An 80 mm bearing outer ring needs clamping from behind, against 3,700 N of thrust, in a gear joint built 100 times a year. With the ring's rear face as datum, the Ø80 seat runs on for 2 mm and ends in a face with eight M5 threads on Ø88, inside a bore of Ø98. A Ø62 nut turns within the first 7 mm, followed by a flexible gear cup of Ø62.8 that bends out by up to 0.32 mm. The fixed ring gear's nose starts at 26 mm; screw heads round it, on Ø75 and Ø7 wide, start at 25 mm. The same part should keep the grease close to the cup.

The retainer must press on the bearing, not on the housing. Its nose is 2.5 mm long against 2 mm of free seat, so 0.5 mm stays open under the flange. The flange is Ø97 x 8 with eight Ø5.5 holes; each screw takes 3,700/8 = 460 N of thrust, far below its clamping force.

A sleeve in one piece with the flange holds the grease. It is bored Ø66, which leaves 1.6 mm to the round cup and about 1.3 mm where the cup bends out. It ends at 25.5 mm, 0.5 mm from the ring gear. There it overlaps the screw heads, which leave Ø68 free, so the tip tapers from Ø70 to Ø67. Over the nut the bore opens to Ø72.

All of it is round, so it is turned from hollow C45 bar in two chuckings, then drilled.

The model, in FreeCAD:

```python
"""Bearing retainer. z = 0 is the rear face of the bearing's outer ring, and the distances behind it run toward -z."""

import math
import FreeCAD as App
import Part
from FreeCAD import Vector

BREAK = 0.3
EDGE = 0.5
ROOT_R = 0.5
SPIGOT_PLAY = 0.03
CLAMP_GAP = 0.5
CLEARANCE = {4: 4.5, 5: 5.5, 6: 6.6, 8: 9}
PLATE_T = 12
FLANGE_T = 10
BOSS_H = 6
ADAPTER_T = FLANGE_T + BOSS_H
HOUSING_L = 58
CROSS_D = 80
CROSS_W = 13
CROSS_SUNK, CROSS_SEAT_L = 2, 15
CROSS_SHOULDER_OUT = 72
RETAINER_D, RETAINER_T = 97, 8
RETAINER_NOSE = CROSS_SEAT_L - CROSS_W + CLAMP_GAP
SLEEVE_BORE, SLEEVE_D, SLEEVE_GAP = 66, 70, 0.5  # the retainer's sleeve reaches to the ring gear and keeps the grease at the cup
SLEEVE_TIP_D, SLEEVE_TAPER, SLEEVE_INSET = 67, 3, 2.5  # its tip passes inside the heads of the ring gear's screws
RETAINER_M = 5
RETAINER_SCREWS = 8
RETAINER_PCD = 88
RETAINER_ANGLE = 22.5
RING_W = 10
RING_NOSE = 3
RING_SEAT_Z = 4
X_FLANGE = -PLATE_T - ADAPTER_T
X_CROSS = X_FLANGE - CROSS_SUNK
X_RETAINER = X_CROSS - CROSS_W
X_SEAM = X_FLANGE - HOUSING_L
X_RING = X_SEAM + RING_SEAT_Z


def C(size):
    """A chamfered corner of a turned outline."""
    return "chamfer", size


def R(size):
    """A rounded corner of a turned outline."""
    return "radius", size


def section(corners):
    """Half of a turned piece's section, from its corners: (diameter, z), with C() or R() where the corner is broken."""
    points = [Vector(d / 2, 0, z) for d, z, *_ in corners]
    edges, ends = [], []
    for i, corner in enumerate(corners):
        p = start = end = points[i]
        broken = None
        if len(corner) > 2:
            kind, size = corner[2]
            back = (points[i - 1] - p).normalize()
            ahead = (points[(i + 1) % len(points)] - p).normalize()
            start, end = p + back * size, p + ahead * size
            if kind == "chamfer":
                broken = Part.LineSegment(start, end)
            else:
                middle = p + (back + ahead) * (size * (1 - math.sqrt(0.5)))
                broken = Part.Arc(start, middle, end)
        if ends:
            edges.append(Part.LineSegment(ends[-1][1], start).toShape())
        if broken:
            edges.append(broken.toShape())
        ends.append((start, end))
    edges.append(Part.LineSegment(ends[-1][1], ends[0][0]).toShape())
    return Part.Face(Part.Wire(edges))


def circle_of(pcd, count, start=0):
    """The places of a hole circle."""
    return [polar(pcd / 2, start + 360 * k / count) for k in range(count)]


def polar(r, angle):
    return r * math.cos(math.radians(angle)), r * math.sin(math.radians(angle))


RETAINER_HOLES = circle_of(RETAINER_PCD, RETAINER_SCREWS, RETAINER_ANGLE)
RETAINER_L = RETAINER_NOSE + RETAINER_T
RETAINER_FRONT = [(CROSS_D - 2 * SPIGOT_PLAY, 0, C(BREAK)), (CROSS_D - 2 * SPIGOT_PLAY, -RETAINER_NOSE, R(ROOT_R)), (RETAINER_D, -RETAINER_NOSE, C(EDGE))]
SLEEVE_END_Z = X_RING + RING_W + RING_NOSE + SLEEVE_GAP - X_RETAINER
RETAINER_REAR = [(SLEEVE_TIP_D, SLEEVE_END_Z), (SLEEVE_D, SLEEVE_END_Z + SLEEVE_TAPER), (SLEEVE_D, -RETAINER_L, R(ROOT_R)), (RETAINER_D, -RETAINER_L, C(EDGE))]
RETAINER_BORE = [(CROSS_SHOULDER_OUT, 0, C(BREAK)), (CROSS_SHOULDER_OUT, SLEEVE_INSET - RETAINER_L, R(ROOT_R)),
                 (SLEEVE_BORE, SLEEVE_INSET - RETAINER_L, C(BREAK)), (SLEEVE_BORE, SLEEVE_END_Z)]

profile = section(RETAINER_FRONT + RETAINER_REAR[::-1] + RETAINER_BORE[::-1])
retainer = profile.revolve(Vector(0, 0, 0), Vector(0, 0, 1), 360)
holes = [Part.makeCylinder(CLEARANCE[RETAINER_M] / 2, RETAINER_T + 2, Vector(x, y, -RETAINER_L - 1))
         for x, y in RETAINER_HOLES]
retainer = retainer.cut(holes)

result = retainer
Part.show(result)
```
